A pool robot's motor sits high and sinks, so we need lift under its roof: at least 2.3 N net from each of two identical pieces, one per side, at depths to 2 m.

Datum: x from mid-length, y from the centre plane, z from the floor. Two round posts hang from the roof at x ±60, y 84. They end at z 166 with a diameter of 9 mm and thicken upward by 0.6° a side. The roof's underside is at about z 189 above the middle of the piece and curves down to about 173 at x ±118. Motor mounts reach out to y 50, and screw tabs reach in to y 115. Below, keep above z 120.

Air caught on the outer side must be able to pass to a vent near the centre plane. The piece is fitted by hand from below. We need 40,000 a year.

Net lift of 2.3 N takes about a quarter of a litre of something very light that doesn't soak up water. Closed-cell expanded polypropylene does this, with beads fused in a shut mould so that the top can follow the roof.

The block is 236 mm long and 36 mm wide, from z 150 up to 0.3 mm below the roof. That makes 0.28 litres, or 2.7 N before its own small weight. Keeping it high and against the roof puts the lift where it steadies the robot, and the roof takes the load, not the posts.

Two blind holes start at 8.2 mm diameter, 0.8 under the posts, so the foam grips when pushed on and needs no screws. A round groove of 10 mm radius crosses the top at mid-length, where the roof is highest. It is 5 to 7.5 mm deep and lets the air through.

The model, in CadQuery:

```python
"""Foam block."""

import math
import cadquery as cq

WALL = 2.5
DRAFT = 1.5
LEAN = math.tan(math.radians(DRAFT))
PIN_DRAFT = 0.6  # on core pins, bores and what fits them
RIM_Z, HALF_L, END_R = 82, 190, 505
HALF_W = 130
DOME_Z, DOME_DROP, DOME_FULLNESS = 194, 6.5, 2.7
FOAM_L, FOAM_W, FOAM_Y, FOAM_Z = 236, 36, 84, 150
FOAM_POST_X, FOAM_POST_R, FOAM_POST_Z = 60, 4.5, 166
FOAM_GROOVE_R, FOAM_GROOVE_Z = 10, 192


def polar(radius, angle):
    return radius * math.cos(math.radians(angle)), radius * math.sin(math.radians(angle))


def arch(y, half, foot, top, fullness):
    """A full, rounded arch whose flanks lean in by the draft."""
    points = []
    for step in range(19):
        c, s = polar(1, 10 * step)
        reach = (abs(c) ** fullness + abs(s) ** fullness) ** (-1 / fullness)
        rise = (top - foot) * reach * s
        points.append(((half - LEAN * rise) * reach * c, foot + rise))
    return (
        cq.Workplane("XZ")
        .workplane(offset=y)
        .spline(points, tangents=[(-LEAN, 1), (-LEAN, -1)])
        .close()
        .val()
    )


def half_length(y):
    return HALF_L - END_R + math.sqrt(END_R**2 - y**2)


def dome(inset):
    """The wide lower body of the shell."""
    sections = [
        arch(
            y,
            half_length(y) + 0.2 - inset,
            RIM_Z - 6,
            DOME_Z - DOME_DROP * (y / HALF_W) ** 2 - inset,
            DOME_FULLNESS,
        )
        for y in (-134, -67, 0, 67, 134)
    ]
    return cq.Workplane(obj=cq.Solid.makeLoft(sections))


def make_foam_block():
    """Closed-cell foam, pushed onto two posts; its buoyancy bears on the roof. A groove across its top lets air pass to the vent near the centre plane"""
    outline = cq.Sketch().rect(FOAM_L, FOAM_W).vertices().fillet(8)
    groove = (
        cq.Workplane("XZ")
        .moveTo(0, FOAM_GROOVE_Z)
        .circle(FOAM_GROOVE_R)
        .extrude(HALF_W)
    )
    posts = (
        cq.Workplane("XY", origin=(0, -FOAM_Y, FOAM_POST_Z - 1))
        .pushPoints([(-FOAM_POST_X, 0), (FOAM_POST_X, 0)])
        .circle(FOAM_POST_R - 0.4)
        .extrude(DOME_Z - FOAM_POST_Z, taper=-PIN_DRAFT)
    )
    return (
        cq.Workplane("XY", origin=(0, -FOAM_Y, FOAM_Z))
        .placeSketch(outline)
        .extrude(DOME_Z - FOAM_Z, taper=DRAFT)
        .intersect(dome(WALL + 0.3))
        .cut(groove)
        .cut(posts)
    )


result = make_foam_block()
```
